Two opposite latches hold a mowing robot's 0.45 kg blade unit up on its motor stub at 4,000 rpm, and an owner must free them with two fingers. From the spin axis and the blade's top face, the stub's flat lies at 8.5 mm radius and ends 19 mm up, above which is a 13 mm round neck. The hub leaves a slot 8.4 mm wide outside that flat, and under itself a recess 2 mm high reaching in to 5.3 mm; the blade is 2 mm thick, with a 22.5 mm bore, and has a window from 27 to 46 mm radius, 44 degrees wide, through which fingers reach from below. Expect wet grass, and 60,000 pieces a year.

A snap that flexes at every blade change calls for acetal, which is springy and indifferent to water. It is moulded lying down, so its whole profile lies in the parting plane.

The upright is 8 mm wide and 1.6 mm thick at its root. A barb reaches 1.6 mm behind the stub's edge, with 0.3 mm of play. To pass the hexagon it bends out by 1.6 mm, which strains the root by about 1.5%.

A toe under the hub, a foot on the blade and a heel in its bore hold the latch without a fastener.

From the upright a tail runs out and down through the window to a pad 20 mm wide. Squeezing the pad inward with about 11 N tips the barb outward. Because tail and pad hang below the root, spinning throws them outward and presses the barb in, so speed tightens the hold.

CAD program (CadQuery, mm):

```python
"""Latch. Its toe hooks under the hub, its foot lies on the blade and its heel in the blade's bore; its barb catches the stub. Tail and pad hang below the upright's root, so speed
swings the barb inward, by 0.2 at 4000 rpm; squeezed inward with 11 N, the pad frees it. Drawn lying, as (radius, height), with the blade's top face at height 12."""

import math
import cadquery as cq


def tan(degrees):
    return math.tan(math.radians(degrees))


def rect(x0, x1, y0, y1, r=0):
    """Corners (x, y, radius) of a rectangle."""
    return [(x0, y0, r), (x1, y0, r), (x1, y1, r), (x0, y1, r)]


DRAFT = 0.6
BLADE_T = 2
BLADE_DISH = 10
BLADE_BORE = 22.5
STUB_AF = 17
STUB_Z = (16, 25, 31, 32.9)
LATCH_W, LATCH_T, LATCH_BARB, LATCH_PLAY = 8, 1.6, 1.6, 0.3
LATCH_FOOT, LATCH_TAIL, LATCH_PAD = 20, (31, 34), (20, 5, 11)  # radii of the foot's end and of the tail; the finger pad's width, bottom and top


def outline(corners, z=0, inset=0):
    """A closed wire at height z through counterclockwise corners (x, y, radius); inset moves its sides inward."""
    n = len(corners)
    points = [cq.Vector(c[0], c[1]) for c in corners]
    ways = [(points[(k + 1) % n] - points[k]).normalized() for k in range(n)]
    turns = [math.atan2(ways[k - 1].cross(ways[k]).z, ways[k - 1].dot(ways[k])) for k in range(n)]
    points = [p + (ways[k] - ways[k - 1]) * (inset / math.sin(turns[k])) for k, p in enumerate(points)]
    radii = [c[2] - math.copysign(inset, t) if len(c) > 2 and c[2] else 0 for c, t in zip(corners, turns)]
    reach = [r * math.tan(abs(t) / 2) for r, t in zip(radii, turns)]

    start = points[0] + ways[0] * reach[0]
    wire = cq.Workplane("XY", origin=(0, 0, z)).moveTo(start.x, start.y)
    for k in [*range(1, n), 0]:
        end = points[k] - ways[k - 1] * reach[k]
        wire = wire.lineTo(end.x, end.y)
        if radii[k]:
            end = points[k] + ways[k] * reach[k]
            wire = wire.tangentArcPoint((end.x, end.y), relative=False)
    return wire.wire().val()


def prism(corners, width, draft=0):
    """A solid that has its outline at z = 0 and narrows by draft degrees toward both ends of its width."""
    rings = [outline(corners, z, abs(z) * tan(draft)) for z in (-width / 2, 0, width / 2)]
    return cq.Workplane(obj=cq.Solid.makeLoft(rings, True))


BLADE_TOP = BLADE_DISH + BLADE_T

inside, rim, (tail, grip), (wide, low, high) = STUB_AF / 2 + 0.1, STUB_Z[2] + LATCH_PLAY, LATCH_TAIL, LATCH_PAD
back, barb, heel, toe = inside + LATCH_T, STUB_AF / 2 - LATCH_BARB, math.sqrt(BLADE_BORE**2 - LATCH_W**2) / 2 - 0.1, BLADE_TOP + 2
fork = BLADE_TOP + 10  # where the arm leaves the upright
side = [(5.5, BLADE_TOP), (inside, BLADE_TOP), (inside, BLADE_DISH + 0.3), (heel, BLADE_DISH + 0.3), (heel, BLADE_TOP), (LATCH_FOOT, BLADE_TOP), (LATCH_FOOT, toe - 0.6), (back, toe, 0.8),
        (back, fork, 0.8), (tail - 1, fork - 4.5, 1), (tail, low), (grip, low), (grip - 1, fork - 2.2, 3), (back + 0.8, fork + 3, 1), (back + 0.8, rim + 1.7, 1),
        (inside + 1, rim + 3.6, 0.5), (barb, rim + 0.5), (barb, rim), (inside, rim), (inside, toe), (5.5, toe)]
latch = prism(side, LATCH_W, DRAFT)
latch = latch.union(prism(rect(tail - 0.5, grip + 0.1, low - 0.1, high, 0.8), wide, DRAFT))

result = latch
```
